This strip clamps a 3 mm rubber squeegee blade against a curved steel wall on a floor-scrubbing robot. The wall's face has an 830 mm radius and the strip lies on the hollow side, outside the rubber. Heights are from the floor: the wall begins at 28 mm, the blade ends at 72, and six M4 screws sit at 48, spaced 100 mm apart across the machine from −250 to +250. The blade itself reaches to ±295. It has to be held evenly between the screws and must bend freely below the wall. Depot staff handle the strip at each blade change, among water and detergent. 1,000 a year are required.

Screws alone would pucker the rubber, so a strip has to spread their force over 100 mm gaps. Stainless 304 of 1.5 mm is stiff enough for that when it is 42 mm high, and still follows the wall as the screws draw it in. It is laser-cut with its six 4.5 mm holes and then rolled to the curve.

The lower edge lies at 28 mm, level with the wall's. The blade thus bends at the same height whichever way it is dragged. The upper edge at 70 stops just short of the rubber's.

The strip reaches to about ±285, some 35 mm past the last screws, so that the blade's ends don't peel away, while a little rubber still stands out beyond the metal. Its outline is broken by 0.3 mm and brushed, for the sake of the rubber and of the hands that change it. The four corners are rounded to a radius of 5 mm, which the laser cuts along with the outline, since a square point in 1.5 mm sheet can cut a wet hand even when its edges are broken. The wall ends some 6 mm short of the strip, so the rounding takes nothing from the clamp.

The model, in CadQuery:

```python
"""Front band."""

import math
import cadquery as cq

EDGE_BREAK = 0.3  # on cut edges that a hand meets
CORNER_R = 5  # at the strip's four corners, which would cut a wet hand if square
WALL_LOW, BAND_Z = 28, (22, 70)
FRONT_ARC = (214, 830)  # apex and radius of the face that the blade lies on
FRONT_BLADE, STRAP = 3, 1.5
BEAM_HALF, BLADE_SCREWS, BLADE_SCREW_Z = 286, range(-250, 251, 100), 48
HOLE = 4.5


def sin(angle):
    return math.sin(math.radians(angle))


def cos(angle):
    return math.cos(math.radians(angle))


def arc_angle(arc, y):
    return math.degrees(math.asin(y / arc[1]))


def arc_place(arc, y, out, z=BLADE_SCREW_Z):
    """A place on a squeegee arc, out from its face, with z to the rear."""
    a = arc_angle(arc, y)
    origin = (arc[0] - arc[1] + (arc[1] + out) * cos(a), (arc[1] + out) * sin(a), z)
    return cq.Plane(origin=origin, xDir=(0, 0, 1), normal=(cos(a), sin(a), 0))


apex, radius = FRONT_ARC
centre = apex - radius
out = -FRONT_BLADE - STRAP
a = arc_angle(FRONT_ARC, BEAM_HALF)

band = (
    cq.Workplane("XZ", origin=(centre, 0, 0))
    .moveTo(radius + out, WALL_LOW)
    .rect(STRAP, BAND_Z[1] - WALL_LOW, centered=False)
    .revolve(2 * a, (0, 0), (0, 1))
    .rotate((centre, 0, 0), (centre, 0, 1), -a)
)

# the short edges run through the sheet, the others are its outline
band = band.edges().filter(lambda e: e.Length() < STRAP + 0.01).fillet(CORNER_R)
band = band.edges().filter(lambda e: e.Length() > STRAP + 0.01).chamfer(EDGE_BREAK)

# holes of the blade's screws
for y in BLADE_SCREWS:
    band = band.cut(
        cq.Workplane(arc_place(FRONT_ARC, y, out))
        .workplane(offset=-1)
        .circle(HOLE / 2)
        .extrude(STRAP + 2)
    )

result = band
```
